5,000 a year are needed of a ring that clamps the rim of two thin steel diaphragms in a gas valve and guides the button that presses on them. Sizes in mm; heights from the diaphragms' flat rim.

- Diaphragms: 18.5 across. The free dome is 17.2 across and 0.55 high, and leaves the rim at about 7°; it must not be touched.
- Body: the diaphragms lie on its ledge, which is flat from 16.8 across, where its rounded inner edge ends, out to the bore. Bore 18.6, widening to 20.2 from height 2.2, where it is vented outside. Air behind the diaphragms must get there.
- Button: head 10 across, top at 1.9 when shut; shank 3.9 across, reaching 8.4. It lifts 0.6.
- Housing: screws down with 5 kN and turns as it tightens. Its socket is 14.2 across, with a greased floor at 7.3 and a 7 mm central hole. Its end face, at 3.8, must stay clear.
- The diaphragms must not be twisted.
- Dry, -10 to 60 C.

Tightening the housing must press the diaphragms' rim hard without turning it. The housing therefore bears on a pad only 10.4 mm across, left by a 1.8 mm chamfer on the 14 mm boss. Contact there has a mean radius of 4.35 mm, against 8.8 mm at the clamping land, so the greased pad slips first.

The land runs from 17.2 to 18.0 mm across: 5,000 N / 22 mm2 = about 230 MPa. Annealed 304 yields at about 205 MPa, so the part is 17-4PH, aged to H900. It is turned from bar, with land, 18.5 mm rim and guide bore in one chucking.

Inside the land a 13° cone rises faster than the 7° dome and clears it. The 10.4 mm pocket is 2.9 mm deep, which leaves 0.4 mm over the lifted button. A 4 mm bore, 4.4 mm long, guides the shank with 0.1 mm play.

The 3.5 mm flange stays 0.3 mm below the housing's end. A 1 mm cross hole vents the pocket into the body's wider bore.

The model, in build123d:

```python
"""Button holder."""

import math
from build123d import *

PLAY = 0.1  # on the diameter, off whatever slides
EDGE = 0.3
VENT_D = 1
PILOT_D = 18.6
DIAPHRAGM_D = PILOT_D - PLAY
DOME_D = 17.2
BUTTON_D = 10
GUIDE_D = 4  # the button's guide
HOLDER_T, HOLDER_BOSS_D, HOLDER_H = 3.5, 14, 7.3
PAD_D = 10.4  # the housing bears only on this greased pad, at half the land's radius, so it slips there and twists no diaphragm
HOLDER_POCKET_D, HOLDER_POCKET, HOLDER_SLOPE, HOLDER_BLEND = BUTTON_D + 0.4, 2.9, 13, 1
HOLDER_VENT, HOLDER_VENT_DEEP = 2.2, 4.5
CLAMP_W = 0.4  # land that seals the diaphragms' rim, well back from the ledge's edge: 5 kN and 230 MPa with the housing at 12 N m
CLAMP_CHAMFER = (DIAPHRAGM_D - DOME_D) / 2 - CLAMP_W
HOLDER_CONE_D = DOME_D - 2 * HOLDER_BLEND * math.tan(math.radians(HOLDER_SLOPE / 2))
HOLDER_CONE = (HOLDER_CONE_D - HOLDER_POCKET_D) / 2 * math.tan(math.radians(HOLDER_SLOPE))
UP = (Align.CENTER, Align.CENTER, Align.MIN)
CUT = Mode.SUBTRACT


def disc(d, low, high, mode=Mode.ADD):
    with Locations((0, 0, low)):
        Cylinder(d / 2, high - low, align=UP, mode=mode)


def rim(piece, d, z):
    """The circular edges of diameter d at height z."""
    return [e for e in piece.edges().filter_by(GeomType.CIRCLE) if abs(2 * e.radius - d) < 1e-3 and abs(e.arc_center.Z - z) < 1e-3]


def drilled(d, start, way, depth):
    """A drilled hole with its 118 degree point."""
    with Locations(Plane(start, z_dir=way)):
        Cylinder(d / 2, depth, align=UP, mode=CUT)
        with Locations((0, 0, depth)):
            Cone(d / 2, 0, 0.3 * d, align=UP, mode=CUT)


with BuildPart() as holder:
    disc(DIAPHRAGM_D, 0, HOLDER_T)
    disc(HOLDER_BOSS_D, HOLDER_T, HOLDER_H)
    chamfer(rim(holder, HOLDER_BOSS_D, HOLDER_H), (HOLDER_BOSS_D - PAD_D) / 2)
    chamfer(rim(holder, DIAPHRAGM_D, HOLDER_T), EDGE)
    chamfer(rim(holder, DIAPHRAGM_D, 0), CLAMP_CHAMFER)
    Cone(HOLDER_CONE_D / 2, HOLDER_POCKET_D / 2, HOLDER_CONE, align=UP, mode=CUT)  # clears the dome
    fillet(rim(holder, HOLDER_CONE_D, 0), HOLDER_BLEND)
    disc(HOLDER_POCKET_D, 0, HOLDER_POCKET, CUT)
    disc(GUIDE_D, 0, HOLDER_H, CUT)
    drilled(VENT_D, (0, DIAPHRAGM_D / 2, HOLDER_VENT), (0, -1, 0), HOLDER_VENT_DEEP)  # vents the diaphragms' back

result = holder.part
```
